At the front of a 20 mm bore air cylinder, this cap closes the tube, guides and seals the 8 mm piston rod and fastens the cylinder to a plate. Positions count backwards from the plate's back face: the cap seats at -2 mm in a 25.2 mm square recess, passes through a 22.2 mm hole and takes an M22 × 1.5 nut, 7 mm thick, from -10 mm at 30 N m; the tube, 22 mm outside and 20.8 mm inside at its end, begins at +16 mm, sealed by a 19 × 1 mm O-ring, and an upward G1/8 port with a 15 mm sealing face is centred at +8 mm. It also holds an 8 × 11 × 8 mm bush and an 8 × 14 × 4 mm rod seal, may be touched at +22.5 mm by a piston bumper with an 11 mm boss, and sees 0.9 MPa, 1.35 MPa at proof; yearly need 1,200.

The bush seat and the tube spigot must share an axis, so both are turned in one holding from 6061-T6 bar. The nose, flats and port follow.

The body is 29.5 mm round with four flats 25 mm apart. Sunk 2 mm into the recess, they take the nut's torque, and each flat is wide enough for the port's 15 mm sealing face.

The nose is 18 mm long. A 4 mm plain pilot centres it in the plate, and a 3 mm relief lets the thread start at -9 mm, just inside the plate, so the nut runs up tight.

The spigot is 20.75 mm across, with a groove 3 mm long into which the tube is rolled 0.5 mm deep. At proof pressure the joint must hold at most 340 mm² × 1.35 = 459 N. The O-ring groove leaves 0.8 mm for the 1 mm cord, a 20% squeeze.

A 12 mm chamber takes the piston's boss and leaves 113 - 50 = 63 mm² round the rod for air.

The model, in FreeCAD:

```python
"""Front cap. The head plate's back is at z = 0."""

from math import radians, tan
import FreeCAD as App
import Part
from FreeCAD import Vector

M22_FINE = (22, 1.5, 20.5)  # ISO 6432 nose
G_EIGHTH = (9.73, 0.907, 8.8)  # ISO 228 G1/8 port
DRILL_POINT = 140
FINE_LEAD_IN = 0.3
KEY_DEPTH = 2
CAP_D, CAP_FLATS, CAP_L, CAP_CHAMFER = 29.5, 25, 15.5, 1  # each flat holds the 15 mm sealing face of an ISO 16030 port
COLLAR_D, COLLAR_L = 24, 0.5
SOCKET_D = 20.8
SPIGOT_D, SPIGOT_L = 20.75, 6.5
ROLL_DEPTH, ROLL_FLAT, ROLL_L = 0.5, 2, 3  # groove that the tube is rolled into
ORING_GROOVE_D, ORING_GROOVE_W, ORING_LAND = 19.2, 1.3, 0.8
CHAMBER_D = 12
CHAMBER_MOUTH = 1
PORT_AT = 8  # a fitting 13 across flats turns clear of the head plate
PORT_THREAD, PORT_TAP_LEAD = 8, 2.7  # full thread for an ISO 1179 or ISO 16030 stud; the tap's lead runs on into the chamber
PORT_TAPPED = PORT_THREAD + PORT_TAP_LEAD
PORT_DRILLED = PORT_TAPPED + 2
NOSE_L, NOSE_CHAMFER, NOSE_HOLE = 18, 1.2, 9.5
NOSE_PILOT_L, NOSE_RELIEF_D, NOSE_RELIEF_W = 4, 19.8, 3
ROD_SEAL_D = 14
ROD_SEAL_GROOVE_W = 4
NOSE_LIP = 1.3
ROD_BUSH_D, ROD_BUSH_L, ROD_BUSH_AT = 11, 8, -7  # ISO 2795
ROD_BUSH_LEAD = (CHAMBER_D - ROD_BUSH_D) / 2
NOSE_END = -KEY_DEPTH - NOSE_L
COLLAR_END = CAP_L + COLLAR_L
SPIGOT_END = COLLAR_END + SPIGOT_L
ORING_AT = SPIGOT_END - ORING_LAND - ORING_GROOVE_W / 2
UPWARD, DOWNWARD = Vector(0, 0, 1), Vector(0, 0, -1)


def point_length(d):
    return d / 2 / tan(radians(DRILL_POINT / 2))


def lead_in(d, size, mouth, direction=DOWNWARD):
    """The cutter that chamfers the mouth of a hole."""
    return Part.makeCone(d / 2 + size, d / 2, size, mouth, direction)


def bored(d, depth, mouth, direction=DOWNWARD):
    return Part.makeCylinder(d / 2, depth, mouth, direction)


def drilled(d, depth, mouth, direction=DOWNWARD):
    point = Part.makeCone(d / 2, 0, point_length(d), mouth + direction * depth, direction)
    return bored(d, depth, mouth, direction).fuse(point)


def round_piece(points):
    """The round piece with this (radius, z) section."""
    section = Part.makePolygon([Vector(x, 0, z) for x, z in points + points[:1]])
    return Part.Face(section).revolve(Vector(0, 0, 0), UPWARD, 360)


def cap_blank(sunk=0):
    """The body with its port, from the outer shoulder at z = -sunk to the spigot that carries the tube."""
    r, roll = SPIGOT_D / 2, SOCKET_D / 2 - ROLL_DEPTH
    body = Part.makeCylinder(CAP_D / 2, CAP_L + sunk, Vector(0, 0, -sunk))
    body = body.makeChamfer(CAP_CHAMFER, [e for e in body.Edges if isinstance(e.Curve, Part.Circle)])
    body = body.common(Part.makeBox(CAP_FLATS, CAP_FLATS, CAP_L + sunk, Vector(-CAP_FLATS / 2, -CAP_FLATS / 2, -sunk)))
    spigot = round_piece([(0, CAP_L), (COLLAR_D / 2, CAP_L), (COLLAR_D / 2, COLLAR_END - FINE_LEAD_IN), (COLLAR_D / 2 - FINE_LEAD_IN, COLLAR_END),
                          (roll, COLLAR_END), (roll, COLLAR_END + ROLL_FLAT), (r, COLLAR_END + ROLL_L),
                          (r, SPIGOT_END - FINE_LEAD_IN), (r - FINE_LEAD_IN, SPIGOT_END), (0, SPIGOT_END)])
    cap = body.fuse(spigot).removeSplitter()

    groove_base = Vector(0, 0, ORING_AT - ORING_GROOVE_W / 2)
    groove = Part.makeCylinder(SOCKET_D / 2, ORING_GROOVE_W, groove_base)
    groove = groove.cut(Part.makeCylinder(ORING_GROOVE_D / 2, ORING_GROOVE_W, groove_base))
    cap = cap.cut(groove)
    cap = cap.cut(lead_in(CHAMBER_D, CHAMBER_MOUTH, Vector(0, 0, SPIGOT_END)))

    port, inward = Vector(0, CAP_FLATS / 2, PORT_AT), Vector(0, -1, 0)
    cap = cap.cut(drilled(G_EIGHTH[2], PORT_DRILLED, port, inward))
    cap = cap.cut(bored(G_EIGHTH[0], PORT_TAPPED, port, inward))
    cap = cap.cut(lead_in(G_EIGHTH[0], FINE_LEAD_IN, port, inward))
    return cap


blank, r, relief = cap_blank(KEY_DEPTH), M22_FINE[0] / 2, NOSE_RELIEF_D / 2
pilot_end = -KEY_DEPTH - NOSE_PILOT_L
thread_end = pilot_end - NOSE_RELIEF_W
nose = round_piece([(0, -KEY_DEPTH), (0, NOSE_END), (r - NOSE_CHAMFER, NOSE_END), (r, NOSE_END + NOSE_CHAMFER), (r, thread_end),
                    (relief, thread_end), (relief, pilot_end), (r, pilot_end), (r, -KEY_DEPTH)])
cap = blank.fuse(nose).removeSplitter()

spigot_end = Vector(0, 0, SPIGOT_END)
bush_mouth = Vector(0, 0, ROD_BUSH_AT + ROD_BUSH_L + ROD_BUSH_LEAD)
for cutter in (
    bored(NOSE_HOLE, 2 * SPIGOT_END, Vector(0, 0, 0)),
    bored(CHAMBER_D, SPIGOT_END - ROD_BUSH_AT - ROD_BUSH_L - ROD_BUSH_LEAD, spigot_end),
    bored(ROD_BUSH_D, SPIGOT_END - ROD_BUSH_AT, spigot_end),
    lead_in(ROD_BUSH_D, ROD_BUSH_LEAD, bush_mouth),
    bored(ROD_SEAL_D, ROD_SEAL_GROOVE_W, Vector(0, 0, NOSE_END + NOSE_LIP + ROD_SEAL_GROOVE_W)),
    lead_in(NOSE_HOLE, FINE_LEAD_IN, Vector(0, 0, NOSE_END), UPWARD),
):
    cap = cap.cut(cutter)

result = cap.removeSplitter()
Part.show(result)
```
